First reduction in a small toy drive: 20 to 1 from a worm at 5,800 rpm, dry, open to room air.

The worm is acetal, single start, right hand, module 0.5, pitch diameter 5.0. Its axis crosses yours at a right angle, 7.5 mm away. Take the plane through the worm's axis as z 0. Your wheel turns on a fixed steel pin, 2.0 across. A steel washer, 5 across, presses on it at z 1.2 with 1.2 N from a spring.

On the other side, at z −2.6, is the face of a pinion's collar, 6.4 across. Two crossed ridges on it stand 0.8 high toward you, 0.4 wide at the top, with 45° flanks. They must drive through your wheel up to about 5 mN m, then ride out and slip. 200,000 a year.

At 20 teeth of module 0.5 the pitch diameter is 10 mm, which fits the 7.5 mm distance. I choose PA6 because it runs quietly and dry against the acetal worm, where two pieces of the same plastic would wear faster.

The teeth are straight and 2.4 mm wide, so the part leaves a mould without turning. The worm's lead angle is 5.7°, so they touch only on a small spot, but the load there is just 5 mN m ÷ 5 mm = 1 N.

A hub, 6.3 across, reaches from the teeth to the pinion's collar. Crossed grooves in its end match the ridges. They are 0.8 deep and the hub is 1.4 long, so they never cut into the teeth.

The 2.1 bore runs the full 3.8 mm and steadies the wheel on its pin. Three small gates sit outside the washer's 5 mm circle, where a gate mark can't tilt it.

The part in CadQuery (millimetres):

```python
"""Worm wheel."""

import math
import cadquery as cq

DRAFT = 0.7
LEAD_IN = 0.3
SLIP = 0.1
MODULE = 0.5
PRESSURE_ANGLE = 20.0
BACKLASH = 0.1
WORM_WHEEL_TEETH = 20
GEAR_BORE = 2.1
WORM_MESH = (-1.2, 1.2)
CLUTCH_X, CLUTCH_D, DOG_H, DOG_TOP, DOG_ANGLE = -2.6, 6.4, 0.8, 0.4, 45.0
SLOPE = math.tan(math.radians(DRAFT))


def boss(d, root, tip):
    """A drafted round from z = root to z = tip."""
    r = d / 2 - abs(tip - root) * SLOPE
    return (
        cq.Workplane("XZ")
        .polyline([(0, root), (d / 2, root), (r, tip), (0, tip)])
        .close()
        .revolve(360, (0, 0, 0), (0, 1, 0))
    )


def gear(count, shift, low, high):
    """An involute gear, with a tooth on +X."""
    pitch_r = MODULE * count / 2
    base_r = pitch_r * math.cos(math.radians(PRESSURE_ANGLE))
    root_r, tip_r = pitch_r - MODULE * (1.25 - shift), pitch_r + MODULE * (1 + shift)
    thick = MODULE * (math.pi / 2 + 2 * shift * math.tan(math.radians(PRESSURE_ANGLE))) - BACKLASH / 2
    involute = lambda r: math.tan(a := math.acos(min(base_r / r, 1))) - a
    half = lambda r: thick / (2 * pitch_r) + involute(pitch_r) - involute(r)
    at = lambda r, angle: (r * math.cos(angle), r * math.sin(angle))
    start_r, step = max(base_r, root_r), 2 * math.pi / count
    radii = [start_r + (tip_r - start_r) * k / 3 for k in range(4)]

    outline = cq.Workplane("XY", origin=(0, 0, low)).moveTo(*at(root_r, -half(root_r)))
    for middle in (k * step for k in range(count)):
        rising = [at(r, middle - half(r)) for r in radii]
        falling = [at(r, middle + half(r)) for r in reversed(radii)]
        if root_r < start_r:
            outline = outline.lineTo(*rising[0])
        outline = (
            outline.spline(rising[1:], includeCurrent=True)
            .threePointArc(at(tip_r, middle), falling[0])
            .spline(falling[1:], includeCurrent=True)
        )
        if root_r < start_r:
            outline = outline.lineTo(*at(root_r, middle + half(root_r)))
        outline = outline.threePointArc(
            at(root_r, middle + step / 2), at(root_r, middle + step - half(root_r))
        )
    return outline.close().extrude(high - low)


def dogs():
    """Two crossed ridges on the clutch's face"""
    top = DOG_TOP / 2
    foot = top + DOG_H / math.tan(math.radians(DOG_ANGLE))
    profile = [(-foot, CLUTCH_X), (foot, CLUTCH_X), (top, CLUTCH_X + DOG_H), (-top, CLUTCH_X + DOG_H)]
    ridge_x, ridge_y = (
        cq.Workplane(plane).polyline(profile).close().extrude(CLUTCH_D, both=True)
        for plane in ("YZ", "XZ")
    )
    return ridge_x.union(ridge_y)


result = (
    gear(WORM_WHEEL_TEETH, 0, *WORM_MESH)
    .union(boss(CLUTCH_D - SLIP, WORM_MESH[0], CLUTCH_X))
    .cut(dogs())
    .faces(">Z")
    .workplane(origin=(0, 0, 0))
    .cskHole(GEAR_BORE, GEAR_BORE + 2 * LEAD_IN, 90)
)
```
